The post joins a helicopter's mast to its teetering rotor and stabilizer bar; 12 a year. Origin: teeter axis on the mast's centreline, y along that axis, z up.

- Mast: 20 mm, top at z = 13, cross holes along y: 8 mm at z = 0 (teeter pin), 6 mm at z = -35.
- Rotor yoke round the post: opening 32.1 mm in y and ±17.3 in x, 30 mm high. It must stop on the post at ±8°.
- Bar beam: rocks on an 8 mm pin along x at z = 62. Slot 11 mm wide in x, 43 long; underside 13.5 mm below the pin. It must stop on the post at ±20°.
- Damper balls, M3: centres (-21.5, 26, -59) and (21.5, -26, -59), seats 6.5 mm inward in x.
- Scissor arm: M4 pivot along y at x = 22, z = -58, on face y = 15.

Torque 44 N m, lift 332 N, 1,250 rpm.

One piece should hold all these axes true to each other, so I mill it from a block of 7075-T6 and make mast bore and cross holes in a jig.

The body is 30 x 30 mm. That leaves 1 mm a side in the yoke for bush flanges, and its flanks are the ±8° teeter stops. The mast's 20 mm bore leaves 5 mm of wall. If the 6 mm bolt alone carried the torque, 44 / 0.025 = 1.8 kN would press on 5 × 6 mm, or 59 MPa.

Above the body a tongue 10 mm thick and 18 wide passes through the beam's slot to the pin. The body's top slopes 20° to each side, so the beam's underside comes down flat on it and does not dent an edge.

At the foot, ears reach y = ±31 for the damper threads, and a block on one side takes the scissor pivot. An 18 mm window crosses the body at z = 30.

CAD program (OpenSCAD, mm):

```openscad
// Head post. Its two sloping shoulders are the bar's stops: the beam's underside comes down flat on them.

$fn = 96;
eps = 0.01;

// Rotations that turn +z to the axis; a minus sign reverses the direction
X = [0, 90, 0];
Y = [-90, 0, 0];
Z = [0, 0, 0];
PITCH = [[3, 0.5], [4, 0.7], [5, 0.8], [6, 1.0], [8, 1.25], [10, 1.5]];  // metric coarse threads
LEAD_IN = 0.5;
SIDES = [-1, 1];

HUB_Z = 1010;
MAST_D = 20;
MAST_TOP = HUB_Z + 13;
HEAD_BOLT_Z = -35;
FITTED_BOLT = 6;  // shoulder screws in reamed holes: no thread lies in a shear plane
SCISSOR_PIVOT = [22, -58];
BAR_SWING = 20;
POST_HALF = 15;
POST_Z = [-66, 20];
TEETER_PIN = 8;
BAR_Z = 62;
TONGUE_T = 10;
TONGUE_HALF = 9;
BAR_PIN = 8;
POST_WINDOW_D = 18;
POST_EAR = [31, -52];  // y and top of the ears for the dampers
DAMPER_ON_POST = [26, -59];
BEAM_H = 27;

module block(x, y, z) {
    translate([x[0], y[0], z[0]])
        cube([x[1] - x[0], y[1] - y[0], z[1] - z[0]]);
}

module drilled(at, along, d, depth) {
    translate(at) rotate(along) translate([0, 0, -eps])
        cylinder(d = d, h = depth + eps);
}

// A reamed or bored hole with its lead-in.
module seat(at, along, d, depth) {
    drilled(at, along, d, depth);
    translate(at) rotate(along) translate([0, 0, -eps])
        cylinder(r1 = d / 2 + LEAD_IN + eps, r2 = d / 2, h = LEAD_IN + eps);
}

// A blind thread, with the tap drill running on beyond it.
module tapped(at, along, d, depth) {
    pitch = lookup(d, PITCH);
    drilled(at, along, d, depth);
    drilled(at, along, d - pitch, depth + 2.5 * pitch);
}

function unit(v) = v / norm(v);

// The points of an arc of radius r at corner p, between its neighbours a and b.
function arc(a, p, b, r) =
    let (
        back = unit(a - p),
        on = unit(b - p),
        half = acos(back * on) / 2,
        centre = p + unit(back + on) * r / sin(half),
        start = p + back * r / tan(half) - centre,
        sweep = sign(cross(on, back)) * (180 - 2 * half),
        steps = ceil($fn * abs(sweep) / 360)
    )
    [for (i = [0:steps])
        let (t = sweep * i / steps)
        centre + [start.x * cos(t) - start.y * sin(t), start.x * sin(t) + start.y * cos(t)]];

// A face through corners [x, y, radius].
module outline(corners) {
    n = len(corners);
    points = [for (c = corners) [c[0], c[1]]];
    polygon([for (k = [0:n - 1])
        each corners[k][2] > 0
            ? arc(points[(k + n - 1) % n], points[k], points[(k + 1) % n], corners[k][2])
            : [points[k]]]);
}

// The corners of a whole outline from those of its half at +x.
function mirrored(half) = concat(
    half,
    [for (i = [len(half) - 1:-1:0]) if (half[i][0] != 0) [-half[i][0], half[i][1], half[i][2]]]
);

ridge = BAR_Z - BEAM_H / 2 / cos(BAR_SWING);
function shoulder(y, radius = 0) = [y, ridge - y * tan(BAR_SWING), radius];

body = [
    [POST_EAR[0], POST_Z[0], 2],
    [POST_EAR[0], POST_EAR[1], 2],
    [POST_HALF, POST_EAR[1], 9.8],
    shoulder(POST_HALF),
    shoulder(0)
];
tongue = [
    [POST_HALF, ridge - 8, 0],
    shoulder(POST_HALF),
    shoulder(TONGUE_HALF, 4.2),
    [TONGUE_HALF, BAR_Z + 15, 6]
];

module post() {
    difference() {
        union() {
            rotate([90, 0, 90])
                linear_extrude(height = 2 * POST_HALF, center = true)
                    outline(mirrored(body));
            rotate([90, 0, 90])
                linear_extrude(height = TONGUE_T, center = true)
                    outline(mirrored(tongue));
            block([POST_HALF - 1, SCISSOR_PIVOT[0] + 6], [-POST_HALF, POST_HALF], [POST_Z[0], SCISSOR_PIVOT[1] + 8]);
        }
        seat([0, 0, POST_Z[0]], Z, MAST_D, MAST_TOP - HUB_Z - POST_Z[0] + 1);
        drilled([-POST_HALF, 0, POST_Z[1] + 10], X, POST_WINDOW_D, 2 * POST_HALF + eps);
        drilled([0, -POST_HALF, 0], Y, TEETER_PIN, 2 * POST_HALF + eps);
        drilled([0, -POST_HALF, HEAD_BOLT_Z], Y, FITTED_BOLT, 2 * POST_HALF + eps);
        tapped([SCISSOR_PIVOT[0], POST_HALF, SCISSOR_PIVOT[1]], -Y, 4, 10);
        drilled([-TONGUE_T / 2, 0, BAR_Z], X, BAR_PIN, TONGUE_T + eps);
        for (side = SIDES)
            tapped([-side * POST_HALF, side * DAMPER_ON_POST[0], DAMPER_ON_POST[1]], X * side, 3, 9);
    }
}

post();
```
